Each of a ring bender's two lower rolls is a stack of discs and rings on a 40 mm shaft, clamped by an M24 nut. We need one loose ring per roll, 300 a year. The shaft's key is 12 mm wide and stands 3 mm proud.

With this ring between the discs, the groove for the stock is 52 mm wide. Moved out in front of the outer disc, it must leave 40.5 mm, and the stack must stay 85 mm long from the shaft's collar to the washer under the nut. While this ring is between the discs, that washer lies in the outer disc's recess. The stock runs on neighbouring rings of 90 mm diameter, never on this one.

When moved out, the ring lies in the outer disc's recess, 78 mm across and 8 mm deep. A 90 mm ring may follow in front of it and must not land on the disc. The only load is the nut's clamping force. Operators restack by hand, among scale and grinding dust.

The two groove widths fix the thickness: 52 − 40.5 = 11.5 mm. In the 8 mm recess the ring therefore stands 3.5 mm proud, so a 90 mm ring in front of it bears on this one and stays clear of the disc.

The diameter is 72 mm. That keeps the rim 9 mm below the rings that carry the stock, and leaves 3 mm all round in the recess.

The ring is turned from 42CrMo4, broached, hardened and ground. Hard faces resist dents from scale caught in the stack, and ground, parallel faces let the nut clamp it without pulling it askew. The keyway is 12 mm wide and 3.3 mm deep, which clears the key's top by 0.3 mm. It runs straight through, so a broach can cut it and the ring fits either way round. Chamfers of 1 mm at both ends of the bore help it onto the shaft.

The part in build123d (millimetres):

```python
"""Lower middle spacer."""

import math
from build123d import *

def sin(degrees):
    return math.sin(math.radians(degrees))


def cos(degrees):
    return math.cos(math.radians(degrees))


RIGHT = (1, 0, 0)
REAR = (0, 1, 0)
UP = (0, 0, 1)
ORIGIN = (0, 0, 0)
CUT = Mode.SUBTRACT
KEYS = {12: (4, 4, 2.5, 1.8), 19: (6, 6, 3.5, 2.8), 24: (8, 7, 4, 3.3), 30: (8, 7, 4, 3.3), 35: (10, 8, 5, 3.3),
        40: (12, 8, 5, 3.3), 50: (14, 9, 5.5, 3.8)}  # DIN 6885: width, height, depth in shaft, depth in hub
KEY_CORNER = 0.5
LOWER_SEAT = 40
MIDDLE_SPACER_D = 72
SPACERS = (14, 11.5, 10.5)  # wide, middle, narrow: grooves of 10.5, 36, 40.5 and 52 for stock of 10, 35, 40 and 50


def at(point, axis=UP, x_dir=None):
    """The place at a point whose z runs along axis."""
    return Location(Plane(origin=point, x_dir=x_dir or (UP if abs(Vector(axis).Z) < 1e-6 else RIGHT if abs(Vector(axis).X) < 1e-6 else REAR), z_dir=axis))


def outline(points, plane=Plane.XZ):
    """A polygon; on Plane.XZ it is a half section to revolve about z."""
    with BuildSketch(plane) as sketch:
        Polygon(*points, align=None)
    return sketch.sketch


def ring(bore, d, z0, z1, edge=0.0):
    """Half section of a ring, with its outer edges chamfered."""
    r = d / 2
    rim = [(r - edge, z0), (r, z0 + edge), (r, z1 - edge), (r - edge, z1)] if edge else [(r, z0), (r, z1)]
    return outline([(bore / 2, z0), *rim, (bore / 2, z1)])


def rounded(width, height, radius, plane=Plane.XY, centre=(0, 0)):
    with BuildSketch(plane) as sketch:
        with Locations(centre):
            RectangleRounded(width, height, radius)
    return sketch.sketch


def holes(starts, along, *section):
    """Holes of one half section, (diameter, depth) from the mouth inward."""
    face = Face(Wire.make_polygon([ORIGIN, *((d / 2, 0, z) for d, z in section)]))
    with Locations(*[at(start, along) for start in starts]):
        add(Solid.revolve(face, 360, Axis.Z), mode=CUT)


def keyed_bore(d, z0, z1, turns=(0,), mouths=(1, 1)):
    """H7 bore with chamfered mouths, and a DIN 6885 keyway on +x, or at each of these turns from there."""
    (low, high), length, floor = mouths, z1 - z0, d / 2 + KEYS[d][3]
    holes([(0, 0, z0)], UP, (d + 2 * low, 0), (d, low), (d, length - high), (d + 2 * high, length), (0, length))
    for turn in turns:
        extrude(rounded(floor, KEYS[d][0], KEY_CORNER, Plane((0, 0, z0), polar(1, turn), UP), (floor / 2, 0)), length, dir=UP, mode=CUT)


def polar(radius, degrees):
    return Vector(radius * cos(degrees), radius * sin(degrees))


d = MIDDLE_SPACER_D
seat = LOWER_SEAT
t = SPACERS[1]

with BuildPart() as part:
    revolve(ring(seat, d, 0, t, 0.5), Axis.Z)
    keyed_bore(seat, 0, t)

result = part.part
```
